The slew cylinder of an underwater arm swings on a pin through both base plates. Please design that pin. The plates are anodised aluminium, 22.5 mm thick, with their inner faces 45 mm apart and their outer faces 90 mm apart. Their holes are 12 mm before anodising, which closes them by 0.04 mm. Between them sits the cylinder's lug on two plastic bushes of 12.15 mm bore, each reaching from 2.5 to about 22 mm from the middle.

The cylinder pushes with up to 4.9 kN when its line is at the 100 bar relief, and swings a few degrees. The pin must go in from the side once the base is closed, must not work loose, and must not squeeze the plates on to the cylinder. It lives in sea water. We build 60 arms a year, one pin each.

The load is shared by two plates, 2.45 kN each. The pin is held over 22.5 mm in each plate, so the reaction gathers near the inner faces, on a lever of about 14 mm to the load in the bush. That bends an 11.92 mm pin with roughly 205 MPa. Bright-drawn 316 has 380 MPa proof and stands the sea, so I turn the pin from that and grind the journal.

The 11.92 mm leaves 0.04 mm in the anodised holes. The journal is 90.3 mm long, within 0.1 mm either way, and the base is 90 mm wide. Each end steps down to M8 over a length of 12 mm, 10 mm of it threaded, for a washer and lock nut. The nuts pull up on the pin's own shoulders and don't draw the plates together. A journal of just 90 mm has nothing in hand for that: if it comes out 0.1 mm shorter than the base, the nuts can pull the plates in by as much. At its shortest, 90.2 mm, mine is still 0.1 mm longer than a base 0.1 mm over its width. The pin can slide endways in the plates by about 0.3 mm, together with its washers, which does no harm. A 2 mm relief groove behind each thread lets the washer seat square. With no head, the pin can be pushed out from either side.

The model, in OpenSCAD:

```openscad
// Anchor pin.

$fn = 96;

CLOSE = 0.04;  // shaft under a metal bore
ANODISE = 0.04;  // hard anodising closes the plates' holes by this, so the pin is made so much under
BASE_W = 90;
ANCHOR_PIN_D = 12;
ANCHOR_JOURNAL_L = BASE_W + 0.3;  // within 0.1 either way: the nuts pull up on its shoulders and not on the plates
ANCHOR_THREAD = 12;
RELIEF_W = 2;

THREAD_D = 8;
THREAD_CHAMFER = 1;
JOURNAL_CHAMFER = 0.3;
M8_RELIEF_D = 6.3;

journal_r = (ANCHOR_PIN_D - CLOSE - ANODISE) / 2;
shoulder = ANCHOR_JOURNAL_L / 2;
end = shoulder + ANCHOR_THREAD;

// Outline (r, z) of the upper half, from the middle of the journal to the tip
ANCHOR_PIN = [
    [journal_r, shoulder - JOURNAL_CHAMFER],
    [journal_r - JOURNAL_CHAMFER, shoulder],
    [M8_RELIEF_D / 2, shoulder],
    [M8_RELIEF_D / 2, shoulder + RELIEF_W],
    [THREAD_D / 2, shoulder + RELIEF_W],
    [THREAD_D / 2, end - THREAD_CHAMFER],
    [THREAD_D / 2 - THREAD_CHAMFER, end],
    [0, end]
];

module pin() {
    rotate_extrude()
        polygon(concat(
            ANCHOR_PIN,
            [for (k = [len(ANCHOR_PIN) - 1 : -1 : 0]) [ANCHOR_PIN[k][0], -ANCHOR_PIN[k][1]]]
        ));
}

pin();
```
